- Rear half of a tilting camera housing on a drone's nose; it closes over a warm 1080p camera and stops the tilt at both ends.
- Datum: tilt axis at the housing's middle, x left, y rearward, z up, camera level.
- Front half: joint face at y 0, 27 mm wide, 21.8 high; pilots for 1.7 x 6 screws at x ±9.3, z -4; holes 1.5 mm, 4 deep, at x ±9, z 5.4.
- Right pivot, shared half and half: 6.6 mm across, out to x -17.9, in a wall whose inner face is at x -14.3. A 1.2 mm cable leaves through it.
- Stops near x -16: at level, a rib ahead of y -0.1, below z -4.1; at 90 degrees down, a rib above z 2.7, y 5.6 to 6.6.
- The motor stalls at 40 mN m; a child's hand may push harder.
- Room behind: 14 mm from the axis.
- 100,000 a year.

Both stops sit beside the right pivot, so one lug there can serve them. It points down when the camera is level and its front face meets the first rib; turned 90 degrees, its rear face meets the second. The lug is 2 mm wide and 2.6 thick. The upper rib bends it more: the stall gives 40 / 6.1 = 6.6 N there, and bending at the pivot's surface is 6.6 x 2.8 / 2.25 = 8.2 MPa, so a hand may push about four times harder.

The half shell is injection moulded along y with 1.2 mm walls and swings within 12 mm, clear of the 14 mm behind. Half the pivot is moulded on, with a 2.8 mm bore for the cable and a collar that leaves 0.15 mm to the wall.

Two tapered pins find the front half before the screws go in; the heads sink in wells. Eight slots, 1.1 mm wide, let the camera's heat out at the upper back.

CAD program (CadQuery, mm):

```python
"""Camera back."""

from math import radians, tan
import cadquery as cq

WALL, THICK_WALL = 1, 1.2
DRAFT = 0.6
PILOT = 1.35
CLEAR = 1.9
HEAD_ROOM = 3.6
RECESS_X = 14.3
DRUM_X, DRUM_R, DRUM_CORNER = 13.5, 10.9, 8.4
DRUM_VENTS, DRUM_VENT_PITCH, DRUM_VENT_W = 8, 2.9, 1.1
HOLLOW_D = 6.6
TRUNNION_BORE = 2.8
LUG_R = 6.8
LUG_T = 2.6
LUG_X = (-17.9, -15.9)
DRUM_SCREWS = [(9.3, -4), (-9.3, -4)]  # x, z
DRUM_PINS = [(9, 5.4), (-9, 5.4)]


def posts(points, d, tip, root, draft=DRAFT):
    """Round bosses or cores along y, d across at the depth tip and growing toward the depth root."""
    length = abs(root - tip)
    cone = cq.Solid.makeCone(
        d / 2,
        d / 2 + length * tan(radians(draft)),
        length,
        cq.Vector(0, 0, -tip),
        cq.Vector(0, 0, tip - root),
    )
    return (
        cq.Workplane("XZ")
        .pushPoints(points)
        .eachpoint(lambda loc: cone.moved(loc), useLocalCoordinates=True)
    )


def rib(width, height, tip, root, draft=DRAFT):
    """A rib or pocket along y with these sides at the depth tip, growing toward the depth root."""
    grow = abs(root - tip) * tan(radians(draft))
    return (
        cq.Workplane("XZ", origin=(0, tip, 0))
        .rect(width, height)
        .workplane(offset=tip - root)
        .rect(width + 2 * grow, height + 2 * grow)
        .loft(ruled=True)
    )


def half_rod(d, x0, x1):
    """The rear half of a cylinder across the body."""
    return (
        cq.Workplane("YZ", origin=(x0, 0, 0))
        .moveTo(0, -d / 2)
        .threePointArc((d / 2, 0), (0, d / 2))
        .close()
        .extrude(x1 - x0)
    )


def drum_half(inset=0):
    """The drum behind its axis; with an inset, the room inside."""
    r, lean = DRUM_R - inset, (DRUM_R - inset) * tan(radians(1.5))
    return (
        cq.Workplane("YZ")
        .polyline([(0, r), (r, r - lean), (r, lean - r), (0, -r)])
        .close()
        .extrude(DRUM_X, both=True)
        .faces(">Y")
        .edges("|X")
        .fillet(DRUM_CORNER - inset)
        .intersect(rib(2 * (DRUM_X - inset), 4 * r, 0, r + 1, -1))
    )


def make_camera_back():
    room = (
        drum_half(THICK_WALL)
        .cut(posts(DRUM_SCREWS, HEAD_ROOM + 2.8, 0, DRUM_R))
        .cut(posts(DRUM_PINS, 2.2, 0, DRUM_R))
    )
    lug = cq.Workplane("XY", origin=(LUG_X[0], 0, -LUG_R)).box(
        LUG_X[1] - LUG_X[0], LUG_T, LUG_R, centered=False
    )
    clearance = cq.Workplane("XZ").pushPoints(DRUM_SCREWS).circle(CLEAR / 2).extrude(-WALL)
    vent = rib(DRUM_VENT_W, 4, 4.4, DRUM_R + 1, 1).val()
    vents = (
        cq.Workplane("XY", origin=(0, 0, DRUM_R - 1))
        .rarray(DRUM_VENT_PITCH, 1, DRUM_VENTS, 1)
        .eachpoint(lambda loc: vent.moved(loc), useLocalCoordinates=True)
    )
    bore = (
        cq.Workplane("YZ", origin=(LUG_X[0], 0, 0))
        .circle(TRUNNION_BORE / 2)
        .extrude(2 - DRUM_X - LUG_X[0])
    )
    return (
        drum_half()
        .union(half_rod(HOLLOW_D, LUG_X[0], 0.5 - DRUM_X))
        .union(half_rod(HOLLOW_D + 1.6, 0.15 - RECESS_X, 0.5 - DRUM_X))  # thrust collar
        .union(lug)
        .cut(room)
        .cut(posts(DRUM_SCREWS, HEAD_ROOM, WALL, DRUM_R + 1))
        .cut(clearance)
        .union(posts(DRUM_PINS, PILOT - 0.15, -1.8, 0, 2.5))
        .cut(vents)
        .cut(bore)
    )


result = make_camera_back()
```
